The electronics of our water cannon need a housing, 60 a year. Datum: the middle of the circuit board, x across, y up, z out from the flat face that the box mounts on.

The board is 66 × 124 mm and stands on 10 mm pillars with M3 studs, 5 mm long, at x = ±28, y = ±57. The mounting face has two M5 threads at x = -17, y = -30 and 20; they take 7 mm of screw. A lid, which will follow your outline, carries seven cable sockets that reach 8 mm inward. Their leads need about 25 mm between sockets and board to loop.

A water pipe runs at x = -63, so stay short of -60. Below y = -79 a swivel's housing stands at x = -45, so go no further than -42 there. The box is hosed down and shaken; IP67.

Sheet metal would need sealed corners, and 60 a year doesn't pay for a die-cast box. I mill it from a solid block of 6061, 84 × 162 × 56 mm, and anodise it.

The floor is 9 mm thick. The pillars' M3 holes go 7 mm deep, so they stay blind and can't leak. An M5 × 16 screw through it gives the 7 mm of thread allowed, and its head fits under the board. The two M5 holes do pierce the floor, so I bond the box to its mounting face with sealant all round both of them; without it, water gets in past the screws.

The room is 74 × 140 mm, leaving 4 mm beside the board and 8 mm at its ends. It is 47 mm deep: after pillars, board and sockets, 27 mm remains for the leads. Corner radii of 8 mm suit a cutter that reaches the floor.

Side walls are 5 mm. The end walls are 11 mm, to hold the lid's four M4 threads outside the seal. A ledge 3 mm wide and 2 mm deep takes the gasket, and the lid bears on the rim.

The model, in CadQuery:

```python
"""Control box. x across, y up, open toward z."""

from math import ceil
import cadquery as cq

SIDES = (-1, 1)
PITCH = {3: 0.5, 4: 0.7, 5: 0.8, 6: 1, 8: 1.25, 10: 1.5, 12: 1.75, 16: 2}
CLEAR = {3: 3.4, 4: 4.5, 5: 5.5, 6: 6.6, 8: 9, 12: 12.5, 16: 18}
FOAM_FITTED = 2
LEDGE = 3
MONITOR_BOARD = (66, 124)
BOX_SIZE = (84, 162, 56)
BOX_FLOOR = 9
BOX_SCREWS, BOX_LID_SCREWS = [(-17, -30), (-17, 20)], [(x, y) for x in (-36, 36) for y in (-75, 75)]


def corners(length, width, inset):
    return [(i * (length / 2 - inset), j * (width / 2 - inset)) for i in SIDES for j in SIDES]


def pad(length, width, radius, start, end):
    return (
        cq.Workplane("XY", origin=(0, 0, start))
        .box(length, width, end - start, centered=(True, True, False))
        .edges("|Z")
        .fillet(radius)
    )


def drilled(body, points, z, diameter, depth):
    holes = cq.Workplane("XY", origin=(0, 0, z)).pushPoints(points).circle(diameter / 2).extrude(-depth)
    return body.cut(holes)


def tapped(body, points, z, size, reach):
    """Blind threads for screws that reach so far in, each with its tap-drill hole beyond."""
    depth = ceil(2 * (reach + 1.6 * PITCH[size])) / 2
    body = drilled(body, points, z, size, depth)
    return drilled(body, points, z, round(size - PITCH[size] + 0.01, 1), depth + ceil(3.2 * PITCH[size]) / 2)


def board_holes(size):
    return corners(*size, 5)


def control_room(start, end, wider=0):
    return pad(BOX_SIZE[0] - 10 + 2 * wider, BOX_SIZE[1] - 22 + 2 * wider, 8 + wider, start, end)


width, height, depth = BOX_SIZE

# A pocket with a ledge for its gasket; the lid bears on the rim.
box = (
    pad(width, height, 3, 0, depth)
    .cut(control_room(BOX_FLOOR, depth))
    .cut(control_room(depth - FOAM_FITTED, depth, LEDGE))
)
box = tapped(box, BOX_LID_SCREWS, depth, 4, 6)
box = drilled(box, BOX_SCREWS, BOX_FLOOR, CLEAR[5], BOX_FLOOR)
box = tapped(box, board_holes(MONITOR_BOARD), BOX_FLOOR, 3, 5)

result = box
```
